- One of two side plates between which a drone's landing leg pivots and is locked. Datum: leg pivot; x outboard, z up.
- Above: the hub plate's underside at z 24, and a rail with M2.5 threads at x -20 and -5, z 20.5.
- Pivot: an M3 screw into the axle's end.
- Lock: an M3 screw in the leg, 27 mm from the pivot. It moves from straight inboard (leg upright) to straight down (leg level).
- At the usual stance, 19 degrees from upright, a collar with a 5.5 mm spigot, straight over 1.1 mm, must hold the leg without relying on friction.
- The battery's side is at x -37.
- Hard landing: 200 N at the lock, along its arc; about 6.1 N m at the rail.
- Outdoors; low cost and weight.
- 1,200 a year.

The leg's path is a quarter circle in one plane, which suits a routed plate. I use 1.5 mm phenolic laminate.

An arc slot 3.2 mm wide follows the lock screw through 90 degrees. At 19 degrees a round seat of 5.6 mm interrupts it and takes the spigot. The slot leaves only 2.3 mm of the spigot's width to bear along the arc; with 1.1 mm of straight spigot that makes 200 / 2.5 = 80 MPa, to be tested.

The outer edge is rounded at 32 mm, which keeps 3.4 mm of sheet outside the slot, but only 2.2 mm outside the seat, and clears the battery. The top edge lies against the hub plate. Two close 2.7 mm holes take the rail screws, 15 mm apart. They carry about 410 N each in the landing, so they are a weak spot. Four round windows near the pivot save weight.

The part in CadQuery (millimetres):

```python
"""Leg cheek, drawn flat: the origin is the leg pivot, x points outboard, y is the brief's z, and z is the sheet's thickness."""

from math import cos, radians, sin
import cadquery as cq

SHEET = 1.5  # thickness of the laminate
M25_CLOSE = 2.7
LEG_PIVOT_DOWN = 24
LEG_ANGLE, LEG_SWING = 19, 90  # from plumb
RAIL_SIDE_X = (-20, -5)
RAIL_SIDE_DOWN = 3.5
CHEEK_T = SHEET
CHEEK_R = 32
CHEEK_EDGE = 5
LOCK_R, LOCK_HOLE = 27, 3.2
LOCK_SEAT = 5.6  # a round seat in the arc slot takes the lock collar at the standing angle; at other angles the collar is turned over, and its flange clamps the slot's sides
CHEEK_WINDOW_R, CHEEK_WINDOW_D, CHEEK_WINDOW_ANGLES = 14, 7.5, (135, 180, 225, 270)


def turned(x, y, angle):
    c, s = cos(radians(angle)), sin(radians(angle))
    return x * c - y * s, x * s + y * c


CHEEK_SCREWS = [(x, LEG_PIVOT_DOWN - RAIL_SIDE_DOWN) for x in RAIL_SIDE_X]

rim = (
    cq.Workplane("XY")
    .moveTo(-CHEEK_R, -CHEEK_R)
    .rect(CHEEK_EDGE + CHEEK_R, LEG_PIVOT_DOWN + CHEEK_R, centered=False)
    .extrude(CHEEK_T)
    .edges("|Z and (>X or >Y)")
    .fillet(1)
    .edges("|Z and <X and <Y")
    .fillet(CHEEK_R)
)

slot_in, slot_out = LOCK_R - LOCK_HOLE / 2, LOCK_R + LOCK_HOLE / 2
lock_slot = (
    cq.Workplane("XY")
    .moveTo(-slot_out, 0)
    .threePointArc(turned(-slot_out, 0, LEG_SWING / 2), turned(-slot_out, 0, LEG_SWING))
    .threePointArc(turned(-LOCK_R, -LOCK_HOLE / 2, LEG_SWING), turned(-slot_in, 0, LEG_SWING))
    .threePointArc(turned(-slot_in, 0, LEG_SWING / 2), (-slot_in, 0))
    .threePointArc((-LOCK_R, LOCK_HOLE / 2), (-slot_out, 0))
    .close()
    .extrude(CHEEK_T)
)

cheek = rim.cut(lock_slot)
for points, diameter in (
    ([(0, 0)], LOCK_HOLE),
    ([turned(-LOCK_R, 0, LEG_ANGLE)], LOCK_SEAT),
    ([turned(CHEEK_WINDOW_R, 0, angle) for angle in CHEEK_WINDOW_ANGLES], CHEEK_WINDOW_D),
    (CHEEK_SCREWS, M25_CLOSE),
):
    cheek = cheek.cut(cq.Workplane("XY").pushPoints(points).circle(diameter / 2).extrude(CHEEK_T))

result = cheek
```
